- Joins an upright bearing sleeve to the top of a column.
- Datum: slew axis, and the column flange's top face as z = 0.
- Underneath: a column flange 260 mm across and 20 mm thick, with eight 13.5 mm holes on a 220 mm circle for M12 cap screws with nuts below.
- In the middle: the sleeve, 115 mm across where it passes through. Above this part it steps out to 120 mm, and that shoulder rests on the part's top face.
- The sleeve brings 2.5 kN m of tilting moment from any direction.
- Powder settles here and is wiped off, so no screw head may stand proud.
- Yearly need: 60.

Each M12 screw carries up to 4 x 2,500 / (8 x 0.22) = 5.7 kN, 52.5 mm outside the sleeve's surface. That makes 299 N m on about 45 mm of sleeve circumference. A 33 mm thick ring of S355 sees 36 MPa there.

The thickness also hides the screws. Counterbores of 20 mm, 13 mm deep, sink the 12 mm heads by 1 mm and leave 20 mm of steel under them. A 6 mm chamfer runs round the top edge.

The ring is turned, since the bore has to hold the sleeve straight for welding: 115.2 mm on a 115 mm sleeve, with a small lead-in. The sleeve's shoulder sets its height. The counterbores are cut while the ring is held down by its other holes.

CAD program (CadQuery, mm):

```python
"""Slew flange."""

import cadquery as cq

FLANGE_D = 260
FLANGE_PCD = 220
FLANGE_BOLTS = 8
SLEW_FLANGE_T = 33
SPIGOT_D = 115
FLANGE_COUNTERBORE = (20, 13)

flange = (
    cq.Workplane("XY")
    .circle(FLANGE_D / 2)
    .circle((SPIGOT_D + 0.2) / 2)
    .extrude(SLEW_FLANGE_T)
    .faces(">Z").edges(cq.selectors.RadiusNthSelector(-1)).chamfer(6)
    .faces("<Z").edges(cq.selectors.RadiusNthSelector(-1)).chamfer(1)
    .edges(cq.selectors.RadiusNthSelector(0)).chamfer(0.5)
    .faces(">Z").workplane(origin=(0, 0, SLEW_FLANGE_T))
    .polarArray(FLANGE_PCD / 2, 0, 360, FLANGE_BOLTS)
    .cboreHole(13.5, *FLANGE_COUNTERBORE)
)

result = flange
```
